- Holds a drone's battery plug on a landing leg, so that an instructor can push the pack's plug on with one hand.
- Datum: the leg's axis. The leg is a plain aluminium tube, 20 mm across, and must not be drilled here.
- The plug's body is 10 x 21 mm and 32 mm long, with 2 mm corners. It lies parallel to the leg, contacts down, cable up.
- Plugging and unplugging pushes and pulls along the leg with about 50 N.
- Height on the leg is set at assembly, before the foot goes on. A worn plug must be replaceable.
- Vibration, rinse water, 0 to 40 °C.
- Two per drone, 6,000 a year.

Two things need gripping, a flat plug and a round leg that may not be drilled. The holder is two loops side by side, joined by a slit 2 mm wide. One M3 screw with a locknut crosses the slit between them and draws both loops shut, so friction takes the 50 N. Loosening that screw frees the plug for replacement.

The plug's centre sits 27 mm from the leg's. That leaves 7 mm between the loops, enough for the 5.7 mm screw head.

The loops have 2.4 mm walls, thin enough to close on the leg and plug. At 12 mm long, the holder leaves most of the plug's body free for fingers.

PA6-GF30 keeps its grip better than plain nylon and does not rust. All surfaces are drafted both ways from the middle, so the mould is two plain halves. The 3.4 mm screw hole is drilled afterwards, which saves a side core.

The model, in CadQuery:

```python
"""Plug holder."""

import math
import cadquery as cq

DRAFT = 0.6
M3_CLEAR = 3.4
LEG_D = 20
PINCH_EAR = 5
PINCH_SLIT = 2
HOLDER_L = 12
HOLDER_WALL = 2.4
HOLDER_SCREW_X = -15.8
PLUG_X = -27
PLUG_T = 10
PLUG_W = 21


def outline(width, height, radius=0):
    """A rectangle with rounded corners."""
    sketch = cq.Sketch().rect(width, height)
    return sketch.vertices().fillet(radius) if radius else sketch


def parted(x, width, height, length, radius=0, draft=DRAFT):
    """A prism that is drafted both ways from its middle plane."""
    narrowing = length * math.tan(math.radians(draft))
    middle = outline(width, height, radius)
    end = outline(width - narrowing, height - narrowing, radius)
    return (
        cq.Workplane("XY", origin=(x, 0, 0))
        .placeSketch(
            end.moved(cq.Location((0, 0, -length / 2))),
            middle,
            end.moved(cq.Location((0, 0, length / 2))),
        )
        .loft(ruled=True)
    )


def parted_round(middle_d, end_d, length):
    """Two cones that meet in the middle plane."""
    return (
        cq.Workplane("XZ")
        .polyline([
            (0, -length / 2),
            (end_d / 2, -length / 2),
            (middle_d / 2, 0),
            (end_d / 2, length / 2),
            (0, length / 2),
        ])
        .close()
        .revolve(360, (0, 0), (0, 1))
    )


def plug_holder_moulding():
    """Two loops, round the leg and round the plug, that one screw draws shut across the slit between them."""
    widening = HOLDER_L * math.tan(math.radians(DRAFT))
    loop_d = LEG_D + 2 * HOLDER_WALL
    return (
        parted_round(loop_d + widening, loop_d, HOLDER_L)
        .union(parted(PLUG_X, PLUG_T + 2 * HOLDER_WALL, PLUG_W + 2 * HOLDER_WALL, HOLDER_L, 2 + HOLDER_WALL))
        .union(parted(PLUG_X / 2, -PLUG_X, 2 * PINCH_EAR, HOLDER_L))
        .cut(parted_round(LEG_D, LEG_D + widening, HOLDER_L))
        .cut(parted(PLUG_X, PLUG_T, PLUG_W, HOLDER_L, 2, draft=-DRAFT))
        .cut(parted(PLUG_X / 2, -PLUG_X, PINCH_SLIT, HOLDER_L, draft=-DRAFT))
    )


screw_hole = (
    cq.Workplane("XZ", origin=(HOLDER_SCREW_X, 0, 0))
    .circle(M3_CLEAR / 2)
    .extrude(PINCH_EAR, both=True)
)

result = plug_holder_moulding().cut(screw_hole)
```
